Two folding blades hang on this part, which sits on top of a drone's motor.

- Motor: flat top. The shaft's head, 16 mm across and 2.5 mm high, stands up in the middle. Two M4 threads, 12.5 mm each side of the axis.
- Blades: pivots 23 mm each side of the axis, square to the line of the threads. Each turns on a steel bush, 8.03 mm across where it is held, with a flange 11.5 x 2 mm at its lower end. The blade roots are 21 mm across and lie on top. Above them a strap, screwed to the bushes' upper ends, ties the two bushes together, shares the blades' pull and keeps the bushes from tilting.
- Pull of each blade at full thrust: 1.4 kN outward (64 g, centre of mass about 130 mm out, 3,900 rpm).
- Thrust 150 N, torque 6 N m, reversing loads at every turn.
- Must run true to the shaft. Spray and dust.
- 2,400 a year.

Blade pull governs, with fatigue behind it, so the plate is 7075-T6, 6 mm thick. Milling it from plate with all through holes in one set-up keeps the pivots true to the pilot bore.

That bore is 16.05 mm and centres on the shaft's head. The bushes press into 8 mm holes, and their flanges sink into 12 mm recesses underneath, so the plate lies flat on the motor and the flange can't pull through.

If the plate carried a blade's whole pull, the bush would press 1,400 / (8 x 4) = 44 MPa on its hole. Across the middle, past bore and screw holes, 66 mm² remain, at 21 MPa.

The outline is a 22 mm wide bar, a little wider than the blade roots, with a 36 mm disc in the middle for the screws and 6 mm fillets between. Two M4 screws at 2.5 N m press with about 6.2 kN; at a friction of 0.15 that holds 11.7 N m against the 6 N m asked.

The model, in build123d:

```python
"""Hub plate."""

from build123d import *

Z = Vector(0, 0, 1)
CLEAR = {3: 3.4, 4: 4.5, 5: 5.5}
SHAFT_HEAD = (16, 2.5)
BLADE_PIVOT = 23
BUSH_D = 8
HUB_W = 22
HUB_D = 36
HUB_T = 6
HUB_SCREW = 12.5
BUSH_FLANGE = (11.5, 2)


def bore(at, way, d, depth):
    """Sinks a hole in the part that is being built."""
    add(Solid.make_cylinder(d / 2, depth, Plane(at, z_dir=way)), mode=Mode.SUBTRACT)


HUB_BORE, FLANGE_SEAT = SHAFT_HEAD[0] + 0.05, BUSH_FLANGE[0] + 0.5


def hub_plan(disc):
    with BuildSketch() as plan:
        SlotCenterToCenter(2 * BLADE_PIVOT, HUB_W, rotation=90)
        if disc:
            Circle(HUB_D / 2)
            fillet(plan.vertices().filter_by(lambda v: abs(v.Y) < BLADE_PIVOT - 1), 6)
    return plan.sketch


with BuildPart() as hub:
    extrude(hub_plan(True), HUB_T, dir=Z)
    bore((0, 0, 0), Z, HUB_BORE, HUB_T)
    for side in (-1, 1):
        bore((side * HUB_SCREW, 0, 0), Z, CLEAR[4], HUB_T)
        bore((0, side * BLADE_PIVOT, 0), Z, BUSH_D, HUB_T)
        bore((0, side * BLADE_PIVOT, 0), Z, FLANGE_SEAT, BUSH_FLANGE[1])

result = hub.part
```
